- Carries the rotor of a 6000 rpm servo motor, peak 2.5 N m. Stations run rearward from the mounting face.
- Output: plain 3/8 inch, +0/-0.013 mm, from -21. Belt pull 180 N at -12.7; 65 N rearward push.
- Front bearing: bore 12, 1.8 to 11.8, fit k5, circlip DIN 471 ahead of it.
- Three magnet rings, bore 21.08, from 22 to 79, glued. They hardly grow with heat, and their flux returns through whatever is inside them.
- Balance rings, bore 17, 2.5 wide, at both ends of the magnets.
- Rear bearing: bore 8, 95.5 to 102.5, fit k5.
- Encoder hub: bore 6, 112.5 to 127, with a flat 2.55 from the axis over its last 7 mm; M5 washer and nut behind.
- The magnetising fixture needs the same angle as the encoder.
- 3,000 a year.

One piece of C45 serves as shaft and as the magnets' back iron, so no pressed core can slip. It is turned, then ground between its centre holes, which keeps journals, core and output true to each other.

Diameters fall from the 21 mm core toward both ends, so everything slides on. The belt stresses the 9.52 mm output most where it meets the front journal: 180 × 12.2 N mm gives 26 MPa. Reliefs 0.2 mm deep at the two bearing shoulders let the wheel run out.

A hard, thin glue film would crack the rings as the core grows. So the core has a bed under each ring, 10 mm long and 0.1 mm deep, where elastic glue lies 0.14 mm thick. The ground lands beside it centre the ring. At peak torque the bed sees 80 N over 653 mm², 0.12 MPa.

One flat, 7 mm long, clocks both hub and magnetising fixture. An M5 thread behind it clamps the hub.

The model, in CadQuery:

```python
"""Shaft."""

import math
import cadquery as cq

LEAD = 0.5  # lead-in chamfer
SHEET_T, SHEETS, STACK_AT = 0.5, 112, 22.5  # the stator's stack of steel sheets round the rotor; the magnets' core is centred on its length
STACK_L = SHEETS * SHEET_T
SHAFT_D, SHAFT_OUT, SHAFT_END = 9.52, 21, 135  # 3/8 inch +0/-0.013
CORE_D = 21
MAGNET_L, ROWS = 19, 3
CORE_L = ROWS * MAGNET_L
CORE_AT = STACK_AT + (STACK_L - CORE_L) / 2
CORE_END = CORE_AT + CORE_L
BED_L, BED_DEEP, BED_RAMP = 10, 0.1, 0.5  # a glue bed under the middle of each magnet ring; the ground lands beside it centre the ring
BEDS_AT = [CORE_AT + (row + 0.5) * MAGNET_L for row in range(ROWS)]
RING_BORE = 17
RING_T = 2.5
RING_PLAY = 0.05
FRONT_BEARING, FRONT_BEARING_AT = (12, 18.4, 32, 10), 1.8  # 6201-2RS: bore, inner ring, outside, width
REAR_BEARING, REAR_BEARING_AT = (8, 12.5, 22, 7), 95.5  # 608-2RS
FRONT_SHOULDER = FRONT_BEARING_AT + FRONT_BEARING[3]
JOURNAL_FIT = 0.004
RELIEF_W, RELIEF_DEEP = 1.2, 0.2  # run-out for the grinding wheel
HUB_AT, HUB_L, HUB_BORE = 112.5, 14.5, 6  # the encoder's hub
FLAT_X, FLAT_L, HUB_PLAY = 2.55, 7, 0.02  # one flat clocks both the magnetising fixture and the hub, so the commutation tracks match the poles
THREAD_D = 5
THREAD_RELIEF_D = 3.8
THREAD_RELIEF_W = 1.8
THREAD_AT = HUB_AT + HUB_L - 1
FLAT_AT = THREAD_AT - FLAT_L
CENTRE_D = (3, 2.2)  # 60 degree centre holes, front and rear
SHAFT_STEPS = [(SHAFT_D, -0.5), (FRONT_BEARING[0] + JOURNAL_FIT, FRONT_SHOULDER), (16.8, CORE_AT - RING_T - LEAD), (RING_BORE - RING_PLAY, CORE_AT),
               (CORE_D, CORE_END), (RING_BORE - RING_PLAY, CORE_END + RING_T + LEAD), (11.5, REAR_BEARING_AT),
               (REAR_BEARING[0] + JOURNAL_FIT, REAR_BEARING_AT + REAR_BEARING[3] + LEAD), (7.8, HUB_AT), (HUB_BORE - HUB_PLAY, THREAD_AT), (THREAD_D, SHAFT_END)]
SHAFT_CLIP_GROOVE, SHAFT_CLIP_SLOT = 11.5, 1.1  # DIN 471 for 12
SHAFT_GROOVES = [(SHAFT_CLIP_GROOVE, FRONT_BEARING_AT - SHAFT_CLIP_SLOT, SHAFT_CLIP_SLOT), (FRONT_BEARING[0] - 2 * RELIEF_DEEP, FRONT_SHOULDER - RELIEF_W, RELIEF_W),
                 (REAR_BEARING[0] - 2 * RELIEF_DEEP, REAR_BEARING_AT, RELIEF_W), (THREAD_RELIEF_D, THREAD_AT, THREAD_RELIEF_W)]


def tan(angle):
    return math.tan(math.radians(angle))


def turned(profile):
    """The body of revolution of (diameter, z) corners."""
    return cq.Workplane("XZ").polyline([(d / 2, z) for d, z in profile]).close().revolve(360, (0, 0, 0), (0, 1, 0))


def shaft_profile():
    """Corners (diameter, z) from the front end to the rear end; each step has a lead-in."""
    corners = [(SHAFT_D - 2 * LEAD, -SHAFT_OUT), (SHAFT_D, LEAD - SHAFT_OUT)]
    for (d, z), (after, _) in zip(SHAFT_STEPS, SHAFT_STEPS[1:]):
        rise = abs(after - d) / 2
        edge = min(0.1 if z == HUB_AT else 0.3, rise)  # the hub's shoulder is narrow
        step = [(d, z), (after - 2 * edge, z), (after, z + edge)] if after > d else [(d, z - edge), (d - 2 * edge, z), (after, z)]
        corners += [step[0], step[2]] if edge == rise else step
    return corners + [(THREAD_D, SHAFT_END - LEAD), (THREAD_D - 2 * LEAD, SHAFT_END)]


def glue_bed(middle, rise):
    """Corners (diameter, z) of a bed in the core, with its two ramps run out to rise above its floor."""
    floor, run = CORE_D - 2 * BED_DEEP, BED_RAMP * rise / BED_DEEP
    front, rear = middle - BED_L / 2, middle + BED_L / 2
    return [(floor + 2 * rise, front - run), (floor, front), (floor, rear), (floor + 2 * rise, rear + run)]


front, rear = (d / 2 / tan(30) for d in CENTRE_D)
shaft = turned([(0, front - SHAFT_OUT), (CENTRE_D[0], -SHAFT_OUT), *shaft_profile(), (CENTRE_D[1], SHAFT_END), (0, SHAFT_END - rear)])
for d, z, width in SHAFT_GROOVES:
    shaft = shaft.cut(turned([(d, z), (CORE_D, z), (CORE_D, z + width), (d, z + width)]))
for middle in BEDS_AT:
    shaft = shaft.cut(turned(glue_bed(middle, 2 * BED_DEEP)))
flat = cq.Workplane("XY").box(HUB_BORE, HUB_BORE, FLAT_L, centered=(False, True, False))
shaft = shaft.cut(flat.translate((FLAT_X - HUB_PLAY, 0, FLAT_AT)))

result = shaft
```
